We need the carrier for one row of magnets in a servo rotor. Two carriers, identical if possible, sit face to face on the shaft, with their rows 7.5 degrees apart.

Each row has eight equally spaced magnets, 55 mm long and 32 mm wide, with flat backs 40.55 mm from the axis including 0.05 mm of adhesive. The ground shaft seat is 48.035 mm in diameter, and each carrier covers 55 mm of it. Two 5 × 16 spring pins are available to set the angle between the carriers.

One carrier passes 36 N m at peak and turns at up to 3,000 rpm. It also closes the magnetic circuit between neighbouring poles. The magnets' outer faces reach radius 46.5, and a band round them must touch only the magnets. Build rate is 6,000 carriers a year.

The flux inside the rotor is nearly steady, so solid S235 will do and laminations are not needed. I turn the core from hollow bar, mill the beds and grind the bore.

The blank is 89 across and 55 long. Eight flats 40.5 from the axis seat the magnets. Each bed is 32.2 wide, and its shoulders, about 1 mm high, place the magnet sideways. The ribs between beds end at radius 44.5, below the band. Between bed and bore, 16.5 mm of steel carries the flux to the next pole.

The 48 bore has 0.035 interference on the shaft. At a friction of 0.1 that holds roughly 1,000 N m, far above 36.

Two 5 mm holes, 8.5 deep, lie in one face at radius 32.5, turned 3.75 degrees from a pole. When two like cores meet face to face, the offsets add up to 7.5 degrees.

CAD program (FreeCAD, mm):

```python
"""Rotor core. Carries one row of magnets. The pin holes lie half the step off a pole, so that two cores, pinned face to face, stand the whole step apart."""

import FreeCAD as App
import Part
from FreeCAD import Vector
from math import radians, tan

LEAD_IN = 0.5
POINT = 118
LAYERS = 220
LAYER_T = 0.5
CORE_L = LAYERS * LAYER_T
SEAT_D = 48
POLES = 8
ROTOR_CORE_D = 89
POLE_FLAT_R = 40.5
MAGNET_W = 32
MAGNET_ROWS = 2
BOND = 0.05
STEP_ANGLE = 7.5
ROW_L = CORE_L / MAGNET_ROWS
CORE_PIN, CORE_PIN_R, CORE_PIN_HOLE = (5, 16), 32.5, 8.5


def drill_hole(d, depth):
    """A blind hole that runs down from z = 0 and ends in the drill's point."""
    point_l = d / 2 / tan(radians(POINT / 2))
    hole = Part.makeCylinder(d / 2, depth, Vector(0, 0, -depth))
    point = Part.makeCone(0, d / 2, point_l, Vector(0, 0, -depth - point_l))
    return hole.fuse(point).removeSplitter()


part = Part.makeCylinder(ROTOR_CORE_D / 2, ROW_L)
part = part.cut(Part.makeCylinder(SEAT_D / 2, ROW_L))
part = part.makeChamfer(LEAD_IN, [e for e in part.Edges if isinstance(e.Curve, Part.Circle)])

width = MAGNET_W + 4 * BOND
flat = Part.makeBox(MAGNET_W, width, ROW_L, Vector(POLE_FLAT_R, -width / 2, 0))
for i in range(POLES):
    part = part.cut(flat.rotated(Vector(0, 0, 0), Vector(0, 0, 1), i * 360 / POLES))

pin_hole = drill_hole(CORE_PIN[0], CORE_PIN_HOLE)
pin_hole = pin_hole.rotated(Vector(0, 0, 0), Vector(1, 0, 0), 180)
pin_hole = pin_hole.translated(Vector(CORE_PIN_R, 0, 0))
for i in range(2):
    part = part.cut(pin_hole.rotated(Vector(0, 0, 0), Vector(0, 0, 1), STEP_ANGLE / 2 + i * 180))

result = part
Part.show(result)
```
